Please design the rim for an outdoor robot's driven wheel, 800 a year. Datum: the tyre's middle plane, z outward.

The tyre is a tubeless 13 x 5.00-6. It needs a 152 mm bead seat, 108 mm between the flanges and a way to lever its beads on by hand. A TR412 snap-in valve takes an 11.5 mm hole and has a 19 mm foot on the air side; it must be reached from outside.

The hub's face lies at z = -2, with a 51.9 mm pilot standing 2 mm out of it. A 51 mm cap follows, out to z = 7. Three M8 bolts sit on an 86 mm circle. Behind its face the hub's corners reach a radius of 54 mm.

Worst loads are 660 N upward and 460 N sideways at the ground, and 64 N m of drive torque. Mud, rain and kerbs are normal.

The rim has to hold air and run true. At 800 a year a sand pattern pays and a die doesn't, so it is cast in A356 and then turned all over. A core forms the tyre's bed.

The barrel is 3.5 mm thick, with flanges of 165 mm and an overall width of 120 mm. A central well, 126 mm across and 62 mm wide, lets a bead drop 13 mm while the other side is levered over the flange. The space inside the well has a 59.5 mm radius and clears the hub's corners by 5.5 mm.

The web is 10 mm thick, from z -2 to 8, close to the tyre's middle, so the wheel load bends it little. Torque puts 64 / 0.043 / 3 = 500 N on each bolt. Three curved slots between the bolts save about 40 g.

The valve sits in the well's 45° outer flank. A 20 mm flat is faced there for its foot, leaving a 2.8 mm wall under it. The flank is only 18.4 mm long, so the cutter also bites 1.1 mm into the well's floor; the wall is thinnest there, at 2.4 mm.

CAD program (build123d, mm):

```python
"""Rim."""

import math
from build123d import *

CLEAR = {3: 3.4, 4: 4.5, 5: 5.5, 6: 6.6, 8: 9}  # ISO 273 medium clearance holes
RIM_D, RIM_W, RIM_WALL = 165, 120, 3.5
BEAD_D, BEAD_W = 152, 108  # 6 x 4.25 inch rim
WELL_D, WELL_Z = 126, 31
WEB_IN, WEB_OUT, RIM_BORE = -2, 8, 52
WHEEL_PCD = 86
SLOT_R, SLOT_W, SLOT_ARC = 43, 12, 46
VALVE_HOLE = 11.5
VALVE_SEAT_D, VALVE_SEAT_T = 20, 2.8  # flat for its foot on the tyre's side, and the wall that is left there
SEAT_Z = WELL_Z + (BEAD_D - WELL_D) / 2
DISH_R, THROAT_R, CONE_STEP = BEAD_D / 2 - RIM_WALL, WELL_D / 2 - RIM_WALL, RIM_WALL * math.tan(math.pi / 8)
RIM_BED = [(RIM_D / 2, RIM_W / 2, 2), (RIM_D / 2, BEAD_W / 2, 2), (BEAD_D / 2, BEAD_W / 2, 3), (BEAD_D / 2, SEAT_Z, 3), (WELL_D / 2, WELL_Z, 3)]
RIM_DISH = [(THROAT_R, WELL_Z + CONE_STEP, 3), (DISH_R, SEAT_Z + CONE_STEP, 2), (DISH_R, RIM_W / 2, 6)]
RIM_WEB = [(THROAT_R, WEB_IN, 2), (RIM_BORE / 2 + 0.5, WEB_IN), (RIM_BORE / 2, WEB_IN + 0.5), (RIM_BORE / 2, WEB_OUT - 0.5), (RIM_BORE / 2 + 0.5, WEB_OUT), (THROAT_R, WEB_OUT, 4)]
VALVE_AT = Location(((WELL_D + BEAD_D) / 4, 0, (WELL_Z + SEAT_Z) / 2), (0, -45, 0)) * Pos(Z=RIM_WALL)  # opposite the middle of the well's flank
DOWN = (Align.CENTER, Align.CENTER, Align.MAX)


def outline(corners):
    """A face through corners (u, v) or (u, v, radius)."""
    with BuildSketch(mode=Mode.PRIVATE) as face:
        points = [c[:2] for c in corners]
        turning = sum(a[0] * b[1] - a[1] * b[0] for a, b in zip(points, points[1:] + points[:1]))
        Polygon(*(points if turning > 0 else points[::-1]), align=None)
        for u, v, radius in (c for c in corners if len(c) == 3):
            fillet(face.vertices().sort_by_distance((u, v, 0))[0], radius)
    return face.sketch


def flipped(corners):
    """The same corners on the other side of the middle plane, in the opposite order."""
    return [(c[0], -c[1], *c[2:]) for c in corners[::-1]]


def ring(diameter, count=4, first=45):
    """The places on a bolt circle."""
    return [(diameter / 2 * math.cos(a), diameter / 2 * math.sin(a)) for a in (math.radians(first + 360 * k / count) for k in range(count))]


with BuildPart() as rim:
    with BuildSketch(Plane.XZ):
        add(outline(RIM_DISH + RIM_BED + flipped(RIM_BED) + flipped(RIM_DISH) + RIM_WEB))
    revolve(axis=Axis.Z)
    with BuildSketch(Plane.XY.offset(WEB_IN)):
        for middle in (0, 120, 240):
            SlotArc(Edge.make_circle(SLOT_R, start_angle=middle - SLOT_ARC / 2, end_angle=middle + SLOT_ARC / 2), SLOT_W)
        with Locations(*ring(WHEEL_PCD, 3, 60)):
            Circle(CLEAR[8] / 2)
    extrude(amount=WEB_OUT - WEB_IN, mode=Mode.SUBTRACT)
    with Locations(VALVE_AT):
        Hole(VALVE_HOLE / 2, RIM_WALL + 1)
    with Locations(VALVE_AT * Pos(Z=-VALVE_SEAT_T)):
        Cylinder(VALVE_SEAT_D / 2, VALVE_SEAT_D / 2, align=DOWN, mode=Mode.SUBTRACT)

result = rim.part
```
